- Measures out predatory mites in dry carrier from a hand dispenser: about 1 ml a turn, within 15%.
- It turns in a bore of 20.4 mm that runs 54 mm through the dispenser's body. Datum: the body's front face.
- At the front the bore has a recess 25.6 mm across and 2.3 mm deep, closed by a flat cover.
- A funnel 11 mm wide enters from above and a 15 mm chute leaves below, both centred 27 mm from the datum.
- Fingers turn it at the back, where there is free space.
- It must stay where it is set. An O-ring of 17 x 2 mm is available for drag; the bore has its full size from 4 mm inward.
- Humid air, dusty carrier. 20 a year.

A pocket in the side of a turning cylinder fills under the funnel and empties half a turn later. The pocket is 11 mm wide, like the funnel's throat, and 10 mm deep. Less the curve of the drum, it holds about 0.9 ml.

The drum is 20 mm across, so it runs with 0.2 mm a side in the printed bore. A 25 mm flange at the front sits in the recess with 0.35 mm of end play, and the cover keeps it there.

The O-ring's groove lies 10.6 to 13.4 mm from the front. There the ring has the full bore and never crosses the chute, which begins at 19.5 mm. On a 17 mm floor it stands 21 mm across and is squeezed 0.3 mm a side, which gives the drag.

At the back, two flats leave a wing 5 mm thick for the fingers. It is printed in PA12 and left unpainted, so no paint can close the running gap.

The part in build123d (millimetres):

```python
"""Dosing drum. Along z from its flange; the wing at its far end is turned by hand"""

import math
from build123d import *

DISPENSER = (58, 54, 98)
DOSE_D = 20
DOSE_POCKET = (11, 10)
DOSE_FLANGE = (25, 2)
DOSE_WING = 14
DOSE_SEAL = (17, 2)
DOSE_SEAL_Z = 12
UP = (Align.CENTER, Align.CENTER, Align.MIN)


def broken(profile):
    """The corners (radius, z) of a turned outline; a third number chamfers that corner."""
    corners = []
    for before, here, after in zip([profile[-1], *profile], profile, [*profile[1:], profile[0]]):
        if len(here) == 2:
            corners.append(here)
            continue
        for other in (before, after):
            part = here[2] / math.dist(here[:2], other[:2])
            corners.append(tuple(a + (b - a) * part for a, b in zip(here[:2], other)))
    return corners


def half_section(profile):
    with BuildSketch(Plane.XZ) as half:
        with BuildLine():
            Polyline(*broken(profile), close=True)
        make_face()
    return half.sketch


r, long, (flange, thick), floor, groove = DOSE_D / 2, DISPENSER[1], DOSE_FLANGE, DOSE_SEAL[0] / 2, 0.7 * DOSE_SEAL[1]
with BuildPart() as drum:
    revolve(half_section([(0, 0.15), (flange / 2, 0.15), (flange / 2, thick + 0.1), (r, thick + 0.1), (r, DOSE_SEAL_Z - groove), (floor, DOSE_SEAL_Z - groove), (floor, DOSE_SEAL_Z + groove),
                          (r, DOSE_SEAL_Z + groove), (r, long + DOSE_WING, 1), (0, long + DOSE_WING)]), Axis.Z)
    with Locations((0, 0, long + 1)), PolarLocations(r, 2):
        Box(DOSE_D - 5, DOSE_D, DOSE_WING, align=UP, mode=Mode.SUBTRACT)
    with Locations(Pos(0, -r, long / 2) * Rot(90, 0, 0)):
        Hole(DOSE_POCKET[0] / 2, DOSE_POCKET[1])

result = drum.part
```
